The electronics of a mobile robot need a shelf at its rear. Positions (x, y) are from the robot's centre, in mm.

- Four legs at (212.5 and 407.5, ±196), M4 screws ±13.5 in y.
- M4 units on top: isolator (370, −125 ±27), fuse block (296 ±27, −24), control station (374, 74 ±34), computer cover (238, −151), (350, −178), (328, −80).
- M4 units below: safety relay (292 ±63, 164), range sensors (386, ±140 ±19).
- Computer: M2.5, (284 ±24.5, −147 ±29).
- Boards: M3, (305 ±45, 128 ±50) and (305 ±45, 32 ±30).
- Stop-button box: 2.9 mm tapping screws from below, (387, −24.5), (409, 24.5).
- Cable holes: Ø50 (357, −54), Ø16 (374, 179).
- Room: x 191 to 440.
- A hand may push the stop button with 100 N.

A flat sheet holds all of this, and laser cutting places the outline and large holes in one go. I take 5052-H32, 220 × 434 × 3 mm, with the small holes drilled and tapped in a jig.

Three millimetres gives six threads for the boards' M3 screws and more for the computer's M2.5, so those are tapped straight into the sheet. For M4 it gives only four. That will do for the light range sensors; the other M4 units get Ø6 holes for rivet nuts. The box's tapping screws pass through Ø3.4 holes.

The stop button sits midway between legs 392 mm apart. Spread over the sheet's full width, a 100 N push there gives about 3.6 mm and 30 MPa. It acts near the rear edge, so the true values will be higher and need a test, but even three times that stress wouldn't make the sheet yield. I accept that give rather than add a folded edge, which would get in the way of wiring at the rim.

CAD program (CadQuery, mm):

```python
"""Tray. Its origin lies under the robot's middle."""

import cadquery as cq

CLEAR = {2.5: 2.9, 3: 3.4, 4: 4.5, 5: 5.5, 6: 6.6, 8: 9.0}
TAPPING_CLEAR = 3.4
RIVET_NUT = {4: (4, 6, 10), 5: (5, 7, 10)}  # thread, hole, length
SIDES, CORNERS = (-1, 1), [(1, -1), (1, 1), (-1, 1), (-1, -1)]
CASTER_Y = 196
POST_HOLES = 27
DUCT = 25
TRAY_X = 310
TRAY_L = 220
TRAY_W = 434
TRAY_T = 3
DUCT_X = (TRAY_L - DUCT) / 2
CASE_AT = (294, -137)
CASE = (100, 102, 42)
CASE_FEET = [(-CASE[0] / 2 - 6, -14), (CASE[0] / 2 + 6, -41), (34, CASE[1] / 2 + 6)]
COMPUTER_AT, COMPUTER_FEET = (284, -137), [(a * 24.5, -10 + b * 29) for a, b in CORNERS]  # 49 x 58 pattern
ISOLATOR_AT = (370, -125)
ISOLATOR_FEET = [(0, -27), (0, 27)]
FUSE_AT = (296, -24)
FUSE_FEET = [(-27, 0), (27, 0)]
PLUG_GROMMET_AT = (357, -54)
PLUG_GROMMET_HOLE = 50
STOP_X = 398
STOP_BOX = (44, 58, 58)
STOP_FEET = [(a * 11, a * (STOP_BOX[1] / 2 - 4.5)) for a in SIDES]
STATION_AT = (374, 74)
STATION_FEET = [(0, -34), (0, 34)]
SAFETY_AT = (292, 164)
SAFETY_FEET = [(-63, 0), (63, 0)]
BOARD_EDGE = 5
CONTROL_AT, CONTROL_BOARD, POWER_AT, POWER_BOARD = (305, 128), (100, 110), (305, 32), (100, 70)
RANGER_AT = [(386, side * 140) for side in SIDES]
RANGER_FEET = [(0, -19), (0, 19)]
TRAY_GROMMET_AT, TRAY_GROMMET_HOLE = (374, 179), 16


def about(centre, points):
    return [(centre[0] + x, centre[1] + y) for x, y in points]


def board_holes(size):
    return [(a * (size[0] / 2 - BOARD_EDGE), b * (size[1] / 2 - BOARD_EDGE)) for a, b in CORNERS]


POST_PAIR = [(0, side * POST_HOLES / 2) for side in SIDES]
TRAY_LEGS = [(TRAY_X + a * DUCT_X, b * CASTER_Y) for a, b in CORNERS]
TRAY_SCREWS = [p for leg in TRAY_LEGS for p in about(leg, POST_PAIR)]
TRAY_UNIT_SCREWS = about(ISOLATOR_AT, ISOLATOR_FEET) + about(FUSE_AT, FUSE_FEET) + about(CASE_AT, CASE_FEET) + about(STATION_AT, STATION_FEET)
UNDER_TRAY_SCREWS, RANGER_SCREWS = about(SAFETY_AT, SAFETY_FEET), [p for sensor in RANGER_AT for p in about(sensor, RANGER_FEET)]
BOARD_SCREWS = about(CONTROL_AT, board_holes(CONTROL_BOARD)) + about(POWER_AT, board_holes(POWER_BOARD))
BOX_SCREWS = about((STOP_X, 0), STOP_FEET)

holes = ((CLEAR[4], TRAY_SCREWS), (TAPPING_CLEAR, BOX_SCREWS), (RIVET_NUT[4][1], TRAY_UNIT_SCREWS + UNDER_TRAY_SCREWS), (3, BOARD_SCREWS), (2.5, about(COMPUTER_AT, COMPUTER_FEET)),
         (4, RANGER_SCREWS), (TRAY_GROMMET_HOLE, [TRAY_GROMMET_AT]), (PLUG_GROMMET_HOLE, [PLUG_GROMMET_AT]))
tray = (
    cq.Workplane("XY", origin=(TRAY_X, 0, 0))
    .box(TRAY_L, TRAY_W, TRAY_T, centered=(True, True, False))
    .edges("|Z")
    .fillet(2)
)
for d, points in holes:
    tray = tray.faces(">Z").workplane(origin=(0, 0, 0)).pushPoints(points).hole(d)

result = tray
```
